On a robot's cabinet, a small box covers the vacuum ejector. This piece forms the box's roof and two sides; separate sheets close the front and rear. Datum: the middle of the box's floor, x right, y rearward, z up.

- The ejector weighs 1.1 kg, reaches 118 mm down, and hangs from the roof on two M6 studs at x 0, y −33 and 63. It is piped on the bench, before the box is mounted.
- A hose elbow with an M32 barrel leaves through the right side at y 15, z 63.
- The ejector's exhaust air must get out.
- Room: the cabinet's top is 460 mm wide and 250 mm long here. The arm's shoulder turns past 204 mm above it.
- Dusty hall; 150 a year.

Bench piping calls for a box that is open underneath. A U of 2 mm DC01 with two bends gives that: 280 mm wide, 246 mm long and 160 mm high, laser-cut and powder-coated after welding.

The height leaves about 39 mm under the hanging ejector for tubes, and 44 mm between the roof and the turning shoulder. The roof itself stays free of holes, since the studs are welded to its underside.

The elbow gets a 32.5 mm hole in the right side. The exhaust leaves on the left through five slots of 120 × 5 mm, nearly 3,000 mm² together.

Those slots also admit dust and splashes. I accept that for the ejector; the cable passage into the cabinet below must then be sealed.

The part in FreeCAD (millimetres):

```python
"""Box hood."""

import FreeCAD as App
import Part
from FreeCAD import Vector

SHEET = 2
BEND_R = 2
BOX_W = 280
BOX_L = 246
BOX_H = 160
BOX_PORT = (15, 63)
EXHAUST_Z, EXHAUST = (40, 55, 70, 85, 100), (120, 5)  # slots in the box's left side let the ejector's air out


def rounded_block(width, height, r):
    """A block as long as the box, with its two long top edges rounded."""
    block = Part.makeBox(width, BOX_L, height, Vector(-width / 2, -BOX_L / 2, 0))
    edges = [e for e in block.Edges
             if abs(e.CenterOfMass.z - height) < 0.01 and abs(abs(e.CenterOfMass.x) - width / 2) < 0.01]
    return block.makeFillet(r, edges)


def slot(z):
    """An exhaust slot through the left side."""
    x, r = -BOX_W / 2, EXHAUST[1] / 2
    y = EXHAUST[0] / 2 - r
    a, b = Vector(x, -y, z - r), Vector(x, y, z - r)
    c, d = Vector(x, y, z + r), Vector(x, -y, z + r)
    wire = Part.Wire([
        Part.LineSegment(a, b).toShape(),
        Part.Arc(b, Vector(x, y + r, z), c).toShape(),
        Part.LineSegment(c, d).toShape(),
        Part.Arc(d, Vector(x, -y - r, z), a).toShape(),
    ])
    return Part.Face(wire).extrude(Vector(SHEET, 0, 0))


hood = rounded_block(BOX_W, BOX_H, BEND_R + SHEET).cut(rounded_block(BOX_W - 2 * SHEET, BOX_H - SHEET, BEND_R))

# hose port
hood = hood.cut(Part.makeCylinder(32.5 / 2, SHEET, Vector(BOX_W / 2 - SHEET, *BOX_PORT), Vector(1, 0, 0)))

hood = hood.cut([slot(z) for z in EXHAUST_Z])

result = hood
Part.show(result)
```
